- When a disconnector's blade is open, an earthing blade swings up and grips this part, which hangs under the main blade. It must then carry 10 kA for 1 s, starting at up to 75 °C.
- Distances are along the blade from its post's axis; heights are from the blade's underside.
- Seat: 2 mm below the blade, on a stiffener and a contact leaf. Bolts: one M6 at 98 mm, and two at 115 mm, 10 mm either side of the middle, with their heads below.
- The earthing jaws grip a thickness of 3 mm in a plane square to the blade, at 127 mm. Home, their centre is 29 mm below the blade and 10 mm off its middle, on the side they come from: the left, seen from the post along the blade.
- They arrive from below with their lips about 53° above the horizontal. The lips flare at 30°; parted, the jaws stand less than 2 mm apart.
- A pressure plate begins at 134 mm.
- Weather: ice, -60 to +40 °C. Quantity: 4,500 a year.

The bolts need a flat foot and the jaws need an upright face, so the tab is an angle, laser cut from 3 mm copper ETP, bent once and tinned.

It is 40 mm wide. Its smallest section is beside the two bolt holes, (40 - 13.2) x 3 = 80 mm². There 10 kA is 124 A/mm², which in 1 s heats it from 75 to about 185 °C.

The leg hangs 44 mm below the seat, so the jaws' centre lands well above its lower edge. Its outer face is 5.5 mm short of the pressure plate.

The corner that the jaws meet first is cut off, 6 mm along and 8 mm up. This edge slopes at 53°, parallel to the lips, so they meet it along its length. It is bevelled on both faces at 12° to a 1 mm edge. That opens the jaws more gently than a square edge on their 30° flares.

The two holes at 115 mm lie about 4 mm from the bend and are drilled after bending, so that they stay round.

CAD program (build123d, mm):

```python
"""Earthing tab. The origin lies on the blade's middle line, 127 from the post's axis and 2 below the blade's underside; y points away from the post, and z upward."""

import math
from build123d import *

def tan(degrees):
    return math.tan(math.radians(degrees))


CLEAR = {5: 5.5, 6: 6.6, 8: 9, 10: 11, 12: 14}
CORNER_R = 1
BLADE_W = 40
TAB_BOLT_R = 98
LEAF_BOLT_R = 115
LEAF_BOLTS = 20
TAB_R, TAB_T, TAB_BEND, TAB_FOOT, TAB_H, TAB_CORNER = 127, 3, 3, 40, 44, 3
TAB_LEAD = (6, 8)  # the corner that the earthing jaws meet first is cut parallel to their lips
BEVEL_LAND, BEVEL_ANGLE, BEVELLED = 1, 12, 25  # lead-in on the edge where the jaws meet the tab


def corners(sketch, *points):
    """The vertices of a sketch at the given points."""
    return [sketch.vertices().sort_by_distance((*point, 0))[0] for point in points]


def bent_section(points, thickness, radius):
    """The section of a bent strip along its middle line, with this inside radius at each bend."""
    line = [Vector(point) for point in points]
    ways = [(b - a).normalized() for a, b in zip(line, line[1:])]
    mitres = [Vector(-a.Y - b.Y, a.X + b.X) * (thickness / 2 / (1 + a.dot(b))) for a, b in zip(ways[:1] + ways, ways + ways[-1:])]
    left, right = ([tuple(point + mitre * side)[:2] for point, mitre in zip(line, mitres)] for side in (1, -1))
    with BuildSketch() as section:
        Polygon(*right, *left[::-1], align=None)
        for k in range(1, len(line) - 1):
            inner, outer = (left[k], right[k]) if ways[k - 1].cross(ways[k]).Z > 0 else (right[k], left[k])
            fillet(corners(section, inner), radius)
            fillet(corners(section, outer), radius + thickness)
    return section.sketch


def bevel_width(thickness):
    return (thickness - BEVEL_LAND) / 2 / tan(BEVEL_ANGLE)


def bevels(thickness):
    """Section of the two wedges that come off a bar's edge; the origin lies in the middle of that edge, and x points into the bar."""
    with BuildSketch() as wedges:
        Polygon((0, BEVEL_LAND / 2), (bevel_width(thickness), thickness / 2), (0, thickness / 2), align=None)
        mirror(about=Plane.XZ)
    return wedges.sketch


TAB_EDGE = Plane(((TAB_LEAD[0] - BLADE_W) / 2, 0, TAB_LEAD[1] / 2 - TAB_H), x_dir=(TAB_LEAD[1], 0, TAB_LEAD[0]), z_dir=(-TAB_LEAD[0], 0, TAB_LEAD[1]))


def earthing_tab_blank():
    """Its foot lies under z = 0, and its leg hangs in the middle of y."""
    middle = TAB_T / 2
    section = bent_section([(middle - TAB_FOOT, -middle), (0, -middle), (0, -TAB_H)], TAB_T, TAB_BEND)
    with BuildPart() as blank:
        extrude(Plane.YZ * section, amount=BLADE_W / 2, both=True)
        chamfer(blank.edges().filter_by(Axis.Y).group_by(Axis.Z)[0].sort_by(Axis.X)[-1], TAB_CORNER)
        split(bisect_by=Plane(TAB_EDGE.origin, z_dir=TAB_EDGE.x_dir))
        fillet(blank.edges().filter_by(Axis.Z).group_by(Axis.Y)[0], CORNER_R)
        with Locations((0, TAB_BOLT_R - TAB_R)):
            Hole(CLEAR[6] / 2)
    return blank.part


with BuildPart() as tab:
    add(earthing_tab_blank())
    with Locations((0, LEAF_BOLT_R - TAB_R)), GridLocations(LEAF_BOLTS, 0, 2, 1):
        Hole(CLEAR[6] / 2)
    extrude(TAB_EDGE * bevels(TAB_T), amount=BEVELLED / 2, both=True, mode=Mode.SUBTRACT)

result = tab.part
```
